Inside the skull of an animatronic dinosaur, a gearmotor above the main beam works the jaw through a rod. It needs a carrier.

- Datum: the gearmotor's shaft, which runs crosswise; x forward, y up. The carrier's left face lies in the plane of the beam's right side.
- Beam: 40 mm square steel tube along x, centred at y = -146.
- Gearbox on the left: 55 mm spigot, four M6 threads on a 65 mm circle at 45°. Crank on the right.
- The rod works almost straight down, pushing with up to 500 N, 39 mm to the right of the left face.
- A 16 mm stud at x = 62, y = 6 sticks out 91 mm to the left. A spring pulls it down with up to 182 N, 84 mm from the face.
- Permanently joined to beam and stud.
- Keep it light; the neck carries it.
- 30 a year.

Everything lies in one plane beside the beam, so a flat 6 mm plate does the work. It overlaps the beam's side by 30 mm over a length of 110 mm and is welded there, which resists tilting better than an edge on top of the beam.

Rod and spring act on opposite sides of the plate. At worst their moments add: 500 × 36 + 182 × 87 = 34 N m. The weakest section is beside the 64 mm opening below the gearbox, where about 52 mm of width remains: 33,800 / 310 = 109 MPa, well inside S355. That opening takes off 0.15 kg.

The spigot has a 55.5 mm hole, the screws 6.6 mm holes drilled in a jig, and the stud a 16.3 mm hole for welding, with a 16 mm radius of plate round it. The outline is laser cut.

The part in FreeCAD (millimetres):

```python
"""Jaw motor plate."""

import math

import FreeCAD as App
import Part
from FreeCAD import Vector

JAW_AT = (150, -100)


def polar(radius, angle, centre=(0, 0)):
    return centre[0] + radius * math.cos(math.radians(angle)), centre[1] + radius * math.sin(math.radians(angle))


def heading(a, b):
    return math.degrees(math.atan2(b[1] - a[1], b[0] - a[0]))


PLATE = 6


def belt(*circles):
    """The outline of a belt laid anticlockwise round circles (x, y, radius)."""
    runs = []
    for a, b in zip(circles, circles[1:] + circles[:1]):
        outward = heading(a, b) - math.degrees(math.acos((a[2] - b[2]) / math.dist(a[:2], b[:2])))
        start = Vector(*polar(a[2], outward, a), 0)
        end = Vector(*polar(b[2], outward, b), 0)
        runs.append((start, end, outward, b))
    edges = []
    for (start, end, outward, corner), (following, _, turned, _) in zip(runs, runs[1:] + runs[:1]):
        middle = outward + (turned - outward) % 360 / 2
        edges.append(Part.LineSegment(start, end).toShape())
        edges.append(Part.Arc(end, Vector(*polar(corner[2], middle, corner), 0), following).toShape())
    return Part.Face(Part.Wire(edges))


def plate(outline, thickness, holes=()):
    """A flat piece with round holes (x, y, diameter)."""
    part = outline.extrude(Vector(0, 0, thickness))
    for x, y, d in holes:
        part = part.cut(Part.makeCylinder(d / 2, thickness + 2, Vector(x, y, -1)))
    return part


CLEARANCE = {3: 3.4, 4: 4.5, 6: 6.6, 8: 9, 10: 11, 12: 13.5, 16: 18}
GEAR_CIRCLE = 65
GEAR_SCREW = 6
GEAR_SPIGOT = 55


def gear_screws(centre=(0, 0)):
    return [polar(GEAR_CIRCLE / 2, angle, centre) for angle in (45, 135, 225, 315)]


JAW_DRIVE_CENTRE = (87, 246)


def motor_plate(outline, holes=()):
    return plate(outline, PLATE, [(0, 0, GEAR_SPIGOT + 0.5), *((x, y, CLEARANCE[GEAR_SCREW]) for x, y in gear_screws()), *holes])


JAW_STUD_D = 16
JAW_STUD_AT = (62, 6)

low = -JAW_AT[1] - JAW_DRIVE_CENTRE[1] - 5

result = motor_plate(
    belt((-40, low, 5), (60, low, 5), (*JAW_STUD_AT, 16), (32, 35, 10), (-35, 35, 10)),
    [(*JAW_STUD_AT, JAW_STUD_D + 0.3), (10, -82, 64)],
)
Part.show(result)
```
